A small linear actuator has a position sensor in a bay on its underside. This piece closes the bay and carries the sensor's track, so that both can be renewed together.

Datum: x from the case's rear face, y from its middle plane.

- Opening: 1.2 mm deep. It is 7.1 mm wide from x = 13.3 to 25.1, then 12.6 mm wide to x = 55.7, with 1.3 mm corner radii. The outside must be flush.
- Track: a self-adhesive strip 0.8 mm thick, with 1.1 mm holes at x = 28 and 51.5 on the middle line. Spring fingers slide on it 1.0 mm or more to each side of that line.
- Housing: pilot holes for 1.4 mm screws at (27.4, ±4.6), (51.1, -4.6) and (45.5, 4.6).
- Load: the fingers' light spring force. Splashes, -10 to 60 C. The case's seams are filled with silicone grease as it is closed.
- 5,000 a year.

The cover is a flat plate with a few details on each face, so a simple two-plate mould makes it complete. PA6-GF30 keeps a thin plate stiff between its screws.

The plate is 1.2 mm thick to lie flush, and its outline stands 0.1 mm inside the opening all round. The grease fills this gap against splashes, and must be put in afresh when the cover is renewed. Countersunk screws keep the outside flush; their seats are 0.55 mm deep and leave 0.65 mm under the heads.

Two 1 mm pegs locate the track, with 0.05 mm of play a side in its holes, while the adhesive holds it. They stand 1.1 mm high, 0.3 mm above the strip, and their ends are bevelled so the holes find them. The fingers pass 0.5 mm clear of the pegs. With the track placed by pegs, a replacement sits where the old one did.

The model, in build123d:

```python
"""Sensor cover."""

from build123d import *

PLAY = 0.1  # margin for picking the corners to round; the LID sizes already allow for the gap
LEAD_IN = 0.3
SMALL_CLEAR = 1.5
SUNK_HEAD_D = 2.6
SUNK_SCREWS = [(27.4, -4.6), (27.4, 4.6), (51.1, -4.6), (45.5, 4.6)]
LID_X, LID_STEP_X, LID_END_X, LID_NECK_W, LID_W, LID_T, LID_R = 13.4, 25.2, 55.6, 6.9, 12.4, 1.2, 1.2
POT_T = 0.8
POT_PEGS, POT_PEG_D = [(28, 0), (51.5, 0)], 1


def level(z):
    return Plane.XY.offset(z)


def discs(plane, places, d):
    with BuildSketch(plane) as sketch:
        with Locations(*places):
            Circle(d / 2)
    return sketch.sketch


def plan(half):
    """A whole outline from its points on the -y side, given as (x, y)."""
    return half + [(x, -y) for x, y in reversed(half)]


def lid_outline(z, grow=0):
    neck, wide = LID_NECK_W / 2 + grow, LID_W / 2 + grow
    with BuildSketch(level(z)) as sketch:
        Polygon(*plan([(LID_X - grow, -neck), (LID_STEP_X - grow, -neck), (LID_STEP_X - grow, -wide), (LID_END_X + grow, -wide)]), align=None)
        fillet([v for v in sketch.vertices() if abs(v.Y) > neck + PLAY], LID_R + grow)
    return sketch.sketch


with BuildPart() as cover:
    extrude(lid_outline(0), amount=LID_T)
    with Locations(*[Location((x, y, 0), (180, 0, 0)) for x, y in SUNK_SCREWS]):
        CounterSinkHole(SMALL_CLEAR / 2, SUNK_HEAD_D / 2, counter_sink_angle=90)
    extrude(discs(level(LID_T), POT_PEGS, POT_PEG_D), amount=POT_T + LEAD_IN)  # pegs that locate the potentiometer's track
    chamfer(cover.edges().group_by(Axis.Z)[-1], LEAD_IN)

result = cover.part
```
